To set a robot's last joint to zero, a dial gauge pushes a sprung pin into a notch on the tool flange. You're designing the pin; 1,000 a year.

Measure from the seat of the cartridge that guides it. The cartridge has a 4 mm hole from 10 below the seat to 1 above, and a 4 mm bronze bush from 16 to 20 above. A collar with a 4 mm bore is fixed on the pin from 13 to 16, and the spring lifts against it. The notched face is 60 below the seat; its groove is a 90° vee, 2 deep. On the way the pin passes a 5 mm hole. At rest it must clear the notched face by 2, and the gauge must still find its upper end at the bottom of the stroke. Force is a few newtons, but the tip slides across the groove at every zeroing.

Tip wear would shift the zero, so the pin is O1 tool steel, pointed, hardened and ground.

It is 3.97 mm in diameter, which leaves 0.03 mm in the two 4 mm guides. More play would show at the tip, which hangs 48 mm below the lower guide.

The cone is 3 mm long and ends in a 0.6 mm flat. Its half angle of 29° is steeper than the vee's 45°, so only the edge of the flat touches the flanks. It comes to rest 0.3 mm above the groove's bottom. The stroke is then 2 + 2 − 0.3 = 3.7 mm.

The upper end stands 5 mm above the bush at rest, so 1.3 mm is still proud when the tip is home. That makes the pin 83 mm long.

CAD program (CadQuery, mm):

```python
"""Long gauge pin."""

import cadquery as cq

GAUGE_PIN_D = 4
GAUGE_TOP = 20
GAUGE_GAP = 2
GAUGE_TIP = 0.6
LONG_GAUGE_REACH = 60

tip, d = GAUGE_GAP - LONG_GAUGE_REACH, GAUGE_PIN_D - 0.03

result = (
    cq.Workplane("XZ")
    .polyline([
        (0, tip),
        (GAUGE_TIP / 2, tip),
        (d / 2, tip + 3),
        (d / 2, GAUGE_TOP + 5),
        (0, GAUGE_TOP + 5),
    ])
    .close()
    .revolve(360, (0, 0, 0), (0, 1, 0))
)
```
